- Job: the top plate of a grapple's welded box frame. The whole frame hangs from a slewing ring bolted to it.
- Datum: the ring's axis at the plate's top face; x runs along the frame, y across it.
- Slewing ring: centring diameter 519.9; 24 M16 screws on a 490 circle, the first at 7.5°, reaching 28 below the ring.
- Below, welded: side plates with outer faces at y = ±290; end plates whose outer faces slope 30° from upright and would meet the top face at x = ±329.
- A floating oil block, 84 in x by 260 in y, reaches 15 into the plate and must be turned by it without taking load.
- A transport pin, which passes with play through a hole of 22 in the head above, locks the frame at radius 342, at -34° or 146°.
- Loads: 55 kN hanging, payload and shells together; 110 kNm of prying, which pulls 37 kN on the worst screw.
- 150 a year.

The ring screws go straight into this plate, as nuts underneath could hardly be reached in a closed box. That sets the thickness: 25 of S355 leaves 23 of M16 thread under the ring's seat, 1.4 times the diameter.

The outline, 600 wide, is laser-cut. It overhangs each side plate by 10, which gives a corner for the fillet weld. The two end edges are bevelled 30°, so they carry on the slope of the end plates.

The ring needs a flat seat and a centre, and welding warps the plate. A recess of 520, 2 deep, is therefore milled after welding and does both.

The slot is 86 x 270: 1 play at each long side, which turns the oil block, and 5 at each end. It stays well inside the ring's seat, which starts at 420. Two holes of 22, half a turn apart, take the transport pin.

The part in FreeCAD (millimetres):

```python
"""Frame top. The origin is on the ring's axis at the plate's underside; the top face, the brief's datum, is at z = 25."""

from math import cos, radians, sin
import FreeCAD as App
import Part
from FreeCAD import Vector


def polar(r, angle, centre=(0, 0)):
    return centre[0] + r * cos(radians(angle)), centre[1] + r * sin(radians(angle))


FRAME_TOP, FRAME_HALF_X, FRAME_HALF_Y = 295, 329, 300
TOP_T = 25
SLOPE = 30
RING_TRACK = 430
RING_PILOT = 520
RING_SEAT = 2
OUTER_BOLT_R = 245
OUTER_BOLT_COUNT = 24
RING_OUTER_BOLTS = [polar(OUTER_BOLT_R, 360 * (k + 0.5) / OUTER_BOLT_COUNT) for k in range(OUTER_BOLT_COUNT)]
LOCK_R = 342
LOCK_ANGLE = -34
LOCK_D = 22
LOCK_HOLES = [polar(LOCK_R, LOCK_ANGLE + turn) for turn in (0, 180)]
FOOT_W = 84
FOOT_L = 260
FOOT_PLAY = 2


def on_slope(down, depth=0):
    """A point of the frame's sloping end: so far below the top plate, and so deep under the surface."""
    return polar(-depth, SLOPE, polar(TOP_T / cos(radians(SLOPE)) + down, SLOPE - 90, (FRAME_HALF_X, FRAME_TOP)))


TOP_FOOT_X = on_slope(0)[0]

profile = Part.makePolygon([
    Vector(-TOP_FOOT_X, -FRAME_HALF_Y, 0),
    Vector(TOP_FOOT_X, -FRAME_HALF_Y, 0),
    Vector(FRAME_HALF_X, -FRAME_HALF_Y, TOP_T),
    Vector(-FRAME_HALF_X, -FRAME_HALF_Y, TOP_T),
    Vector(-TOP_FOOT_X, -FRAME_HALF_Y, 0),
])
top = Part.Face(profile).extrude(Vector(0, 2 * FRAME_HALF_Y, 0))

# seat and pilot of the ring
seat_base = Vector(0, 0, TOP_T - RING_SEAT)
seat = Part.makeCylinder(RING_PILOT / 2, RING_SEAT, seat_base)
seat = seat.cut(Part.makeCylinder((RING_TRACK - 10) / 2, RING_SEAT, seat_base))
top = top.cut(seat)

width, length = FOOT_W + FOOT_PLAY, FOOT_L + 10  # takes the swivel's bottom block along
openings = [Part.makeBox(width, length, TOP_T, Vector(-width / 2, -length / 2, 0))]
openings += [Part.makeCylinder(16 / 2, TOP_T, Vector(x, y, 0)) for x, y in RING_OUTER_BOLTS]
openings += [Part.makeCylinder(LOCK_D / 2, TOP_T, Vector(x, y, 0)) for x, y in LOCK_HOLES]
top = top.cut(openings)

result = top.removeSplitter()
Part.show(result)
```
